Close the left end of a washer's sliding tank, and let the tank run on that end.

Heights count from the track's floor, widths from the tank's middle. The tank's body is a folded trough of 1 mm stainless, 360 mm wide, its underside at 12 and its rim at 152; its open end butts against your piece. The track guides 3 mm outside your outer face. A lip holds the tank down: its underside is at 4, it begins 6 mm inboard of that face, and the track closes at 18. A folded stop meets your rear edge at 183; its inside radius is 2.

This end carries about 100 N. Cleaner at 50 °C stands at 126 when full. Too much must begin to spill here at 137, level with the lowest point of a hose port's bore at the other end. A grip covers the middle 100 mm from 133 to 148. Yearly: 3,000.

One sheet can be both wall and slide. I fold 1.5 mm 304 into an upright 366 mm wide and 152 high, with a foot turned 15 mm inward. The foot runs under the track's lip and is 1.5 mm thick in a gap of 4. Stainless stays bare in warm cleaner and on the track, where a coat would wear off.

The wall is 3 mm wider than the trough on each side, which gives the outside weld a ledge to lie on. The foot ends 4 mm short of the wall's edges, so that the wall meets the stop before the foot meets the stop's bend.

The overflow is a slot of 60 x 8 mm with its sill at 137, 10.6 mm above the full level. It is centred 90 mm behind the middle, so it begins 10 mm clear of the grip. Above it, 7 mm of wall stays whole.

CAD program (CadQuery, mm):

```python
"""Tank end."""

import math

import cadquery as cq

FRAME_SHEET = 1.5  # supports, cabinet front, tray, grate, tank ends
STAY_SHEET = 2.0  # door stays, tank runners
TANK_W = 360
TANK_H = 152
TANK_LAND = 3
TANK_SOLE = 15
OVERFLOW, OVERFLOW_Y, OVERFLOW_SILL = (60, 8), 90, 137  # a slot in the end away from the electrics, behind its grip; it runs from 15.3 litres


def make_end_wall():
    """An end wall whose folded foot slides in a runner. Origin: the middle of its lower outside corner."""
    t, x = FRAME_SHEET, TANK_W / 2 + TANK_LAND
    foot = x - 2 * STAY_SHEET
    bend = 2 * t  # outside radius
    outer = bend - bend * math.sqrt(0.5)
    inner = bend - (bend - t) * math.sqrt(0.5)
    sole = (
        cq.Workplane("YZ")
        .moveTo(TANK_SOLE, 0)
        .lineTo(bend, 0)
        .threePointArc((outer, outer), (0, bend))
        .lineTo(t, bend)
        .threePointArc((inner, inner), (bend, t))
        .lineTo(TANK_SOLE, t)
        .close()
        .extrude(foot, both=True)
    )
    wall = (
        cq.Workplane("XY")
        .box(2 * x, t, TANK_H - bend, centered=(True, False, False))
        .translate((0, 0, bend))
    )
    return sole.union(wall)


overflow = (
    cq.Workplane("XZ")
    .center(-OVERFLOW_Y, OVERFLOW_SILL + OVERFLOW[1] / 2)
    .slot2D(*OVERFLOW)
    .extrude(-FRAME_SHEET)
)

result = make_end_wall().cut(overflow)
```
